The spreader is a thin curved blade that carries thread past a sewing needle with tenths of a millimetre to spare. Design the lever that holds and swings it.

The datums are the pivot's axis and the end face of the pivot's bush. The pivot shaft is 11.96 mm in diameter, stands 11 mm out of the bush and may have a flat. The blade's shank is 5.96 mm round and 14 mm long, with a flat 2 mm from its axis, parallel to the pivot and facing away from the drive rod's ball. It points at the pivot, 7.5 mm out from the bush face, with its outer end 48 mm from the axis. The drive rod's ball lies 28 mm from the axis, 44.7° anticlockwise from the shank as seen from the shaft's free end, 6 mm behind the bush face. Its M6 stud is parallel to the pivot, with the shoulder 4 mm out from the face. The lever swings about 80°, 1,200 times a minute, with 100 N at the ball. Leave 0.03 mm between lever and bush. The fitter must be able to trim the blade's gap in place. 300 a year.

What counts here is that the blade stays where the fitter puts it. The lever is C45, investment-cast because its two arms and block lie at odd angles, then machined at the bores and on the hub's thrust face, which runs 0.03 mm from the bush.

The hub is 22 mm across and 11 mm long, and the shaft fills all of it. One M5 set screw bears on a flat of the shaft and carries the torque. A second, at right angles, takes up the clearance in the other direction, so that the short hub can't rock.

The blade's arm ends in a block 16 × 10 mm, reamed 6 mm for the shank. Two M4 screws press on the shank's flat, one 0.8 mm to each side of its middle. Slackening one and tightening the other rolls the blade slightly and trims its gap. The ball's arm is 6 mm thick and ends in a 13 mm eye, 7 mm thick and tapped M6 through.

The part in CadQuery (millimetres):

```python
"""Spreader lever.

z runs along the pivot toward the bush, whose end face lies at z = 7.5 (BRACKET_ENDS[0]).
z = 0 is the height of the shank's axis, and the shank lies along x.
"""

from math import atan2, cos, degrees, radians, sin
import cadquery as cq

END = 0.03                               # end play of what must hold its place beside the needle
SHAFT = 12
SPREADER_SCREW = 170
SHANK = 6
SPREADER_ARM = 28
SPREADER_BEND = -44.7


def polar(centre, r, angle):
    return centre[0] + r * cos(radians(angle)), centre[1] + r * sin(radians(angle))


def heading(a, b):
    return degrees(atan2(b[1] - a[1], b[0] - a[0]))


def web(a, wide_a, b, wide_b, z0, z1):
    """A tapered arm from a to b."""
    across = heading(a, b) + 90
    points = [polar(a, wide_a / 2, across), polar(a, -wide_a / 2, across), polar(b, -wide_b / 2, across), polar(b, wide_b / 2, across)]
    return cq.Workplane("XY", origin=(0, 0, z0)).polyline(points).close().extrude(z1 - z0)


def grub(z, angle, d, outside):
    """A tapped hole from the radius `outside` to a shaft."""
    plane = cq.Plane(origin=(0, 0, z), xDir=(0, 0, 1), normal=(*polar(O, 1, angle), 0))
    return cq.Workplane(plane).circle(d / 2).extrude(outside + 0.5)


O = (0, 0)
BRACKET_ENDS = (7.5, 55.5)

ball, back, middle = polar(O, SPREADER_ARM, SPREADER_BEND), BRACKET_ENDS[0] - END, 1.9

# The hub, the arm to the ball and the arm to the shank's seat
hub = cq.Workplane("XY", origin=(0, 0, -3.5)).circle(11).extrude(back + 3.5)
eye = cq.Workplane("XY", origin=(*ball, -3.5)).circle(13 / 2).extrude(7)
block = cq.Workplane("XY", origin=(39, 0, 0)).box(18, 16, 10).edges("|Z").fillet(2)
body = (
    hub
    .union(web(O, 16, ball, 8, -3, 3))
    .union(eye)
    .union(web(O, 14, (34, 0), 10, -3, 3))
    .union(block)
)

# Its shaft runs through the whole hub; two set screws at right angles keep it from rocking
body = body.cut(cq.Workplane("XY", origin=(0, 0, -5)).circle(SHAFT / 2).extrude(back + 6))
for angle in (SPREADER_SCREW, SPREADER_SCREW + 90):
    body = body.cut(grub(middle, angle, 5, 11))

# The ball's tapped hole
body = body.cut(cq.Workplane("XY", origin=(*ball, -5)).circle(6 / 2).extrude(10))

# The seat of the spreader: a reamed bore with its pilot's conical end
mouth, depth, core = 48, 14.5, SHANK - 0.2
seat = (
    cq.Workplane("XY")
    .polyline([
        (mouth + 0.5, 0),
        (mouth + 0.5, SHANK / 2),
        (mouth - depth, SHANK / 2),
        (mouth - depth, core / 2),
        (mouth - depth - 0.5, core / 2),
        (mouth - depth - 0.5 - 0.3 * core, 0),
    ])
    .close()
    .revolve(360, (0, 0, 0), (1, 0, 0))
)

# Two screws bear on the shank's flat, one each side of its middle, and trim the blade's gap to the needle
screws = (
    cq.Workplane("XZ")
    .pushPoints([(mouth - 4, 0.8), (mouth - 10.5, -0.8)])
    .circle(4 / 2)
    .extrude(-8.5)
)

result = body.cut(seat).cut(screws)
```
